Needed: the small pulley of a belt drive that rolls a welding robot's forearm, 400 a year.

Distances run from the motor's mounting face toward the shaft's tip. The shaft is Ø14 and 33 mm long, with a round-ended key 5 wide and 20 long that stands 2 mm proud and starts 2 mm from the tip. The belt is HTD 5M, 15 wide, centred at 28.3 mm. The pulley has 32 teeth. The driven pulley has a flange on the motor's side of the belt and none on the other.

Motor and pulley go in together, through a Ø55 hole in a wall that ends 18.8 mm from the mounting face. Behind the belt there is free room to 59 mm.

Torque is 1.27 N m rated and 3.8 peak, reversing, at up to 3,060 rpm. The place is dry and closed.

The Ø55 hole decides the flange. With 32 teeth the pulley measures Ø49.8, and a rim 2 mm higher makes Ø53.8, which still passes. One rim is enough: it stands on the far side from the motor, and the driven pulley's flange guards the other edge. The toothed part is 17 mm long, for a 15 mm belt.

The key carries the torque. At peak, 3.8 N m on a 7 mm radius is 543 N. The key's straight flank bears on about 8.7 × 2 mm, so the pressure is 31 MPa, which 6061-T6 takes easily. An M4 set screw on top of the key only holds the pulley in place. It is 10 mm long and ends below the roots of the belt grooves, so the belt never touches it.

The blank is turned, the grooves are milled from the open end and the keyway is broached right through.

The part in CadQuery (millimetres):

```python
"""J4 motor pulley. z = 0 is the rim's outer face, 38.3 mm from the motor's mounting face, and z runs toward the motor."""

import math
import cadquery as cq


def polar(r, angle):
    return r * math.cos(math.radians(angle)), r * math.sin(math.radians(angle))


J4_MOTOR_SHAFT = 14
J4_MOTOR_KEY_WIDTH, J4_MOTOR_KEY_PROUD = 5, 2
KEY_ROOM = 0.3
BELT_PITCH = 5
BELT_LINE = 0.57
PULLEY_RIM = 1.5
GROOVE_DEPTH, GROOVE_ROOT, GROOVE_FLARE, GROOVE_TIP = 2.2, 1.6, 6, 0.5                                      # its groove, H5M of ISO 13050
J4_TEETH = 32
J4_BELT_WIDTH = 15


def pulley_radius(teeth):
    return round(teeth * BELT_PITCH / (2 * math.pi) - BELT_LINE, 2)


def groove_gaps(teeth, depth):
    """The belt grooves, from the rim's inner face up."""
    r, along, into = pulley_radius(teeth), cq.Vector(*polar(1, GROOVE_FLARE)), cq.Vector(*polar(1, GROOVE_FLARE + 90))
    root = cq.Vector(r - GROOVE_DEPTH + GROOVE_ROOT, 0)
    foot = root + into * (GROOVE_ROOT + GROOVE_TIP)
    tip = foot + along * (math.sqrt(foot.dot(along) ** 2 - foot.Length ** 2 + (r - GROOVE_TIP) ** 2) - foot.dot(along))
    low, high, rim = root + into * GROOVE_ROOT, tip - into * GROOVE_TIP, tip.normalized() * r
    bend = tip + (tip.normalized() - into).normalized() * GROOVE_TIP
    gap = (
        cq.Workplane("XY", origin=(0, 0, PULLEY_RIM))
        .moveTo(high.x, -high.y)
        .lineTo(low.x, -low.y)
        .threePointArc((r - GROOVE_DEPTH, 0), (low.x, low.y))
        .lineTo(high.x, high.y)
        .threePointArc((bend.x, bend.y), (rim.x, rim.y))
        .lineTo(1.1 * rim.x, 1.1 * rim.y)
        .lineTo(1.1 * rim.x, -1.1 * rim.y)
        .lineTo(rim.x, -rim.y)
        .threePointArc((bend.x, -bend.y), (high.x, -high.y))
        .close()
        .extrude(depth)
        .val()
    )
    return cq.Workplane("XY").polarArray(0, 0, 360, teeth).eachpoint(lambda loc: gap.moved(loc))


J4_TOOTH = J4_BELT_WIDTH + 2
SET_SCREW_M, SET_SCREW_HEIGHT = 4, 11

radius, bore, end = pulley_radius(J4_TEETH), J4_MOTOR_SHAFT / 2, PULLEY_RIM + J4_TOOTH

# A rim at z = 0, then the teeth
pulley = (
    cq.Workplane("XZ")
    .polyline([
        (bore + 0.3, 0), (radius + 2, 0), (radius + 2, PULLEY_RIM), (radius, PULLEY_RIM),
        (radius, end), (bore + 0.3, end), (bore, end - 0.3), (bore, 0.3),
    ])
    .close()
    .revolve(360, (0, 0), (0, 1))
)

pulley = pulley.cut(groove_gaps(J4_TEETH, J4_TOOTH))

key_top = bore + J4_MOTOR_KEY_PROUD
keyway = cq.Workplane("XY").box(key_top + KEY_ROOM, J4_MOTOR_KEY_WIDTH, end, centered=(False, True, False))
pulley = pulley.cut(keyway)

# The tapped hole of a set screw, from the teeth into the bore
thread = (
    cq.Workplane("YZ", origin=(radius, 0, SET_SCREW_HEIGHT))
    .circle(SET_SCREW_M / 2)
    .extrude(-(radius - bore + 1.5))
)

result = pulley.cut(thread)
```
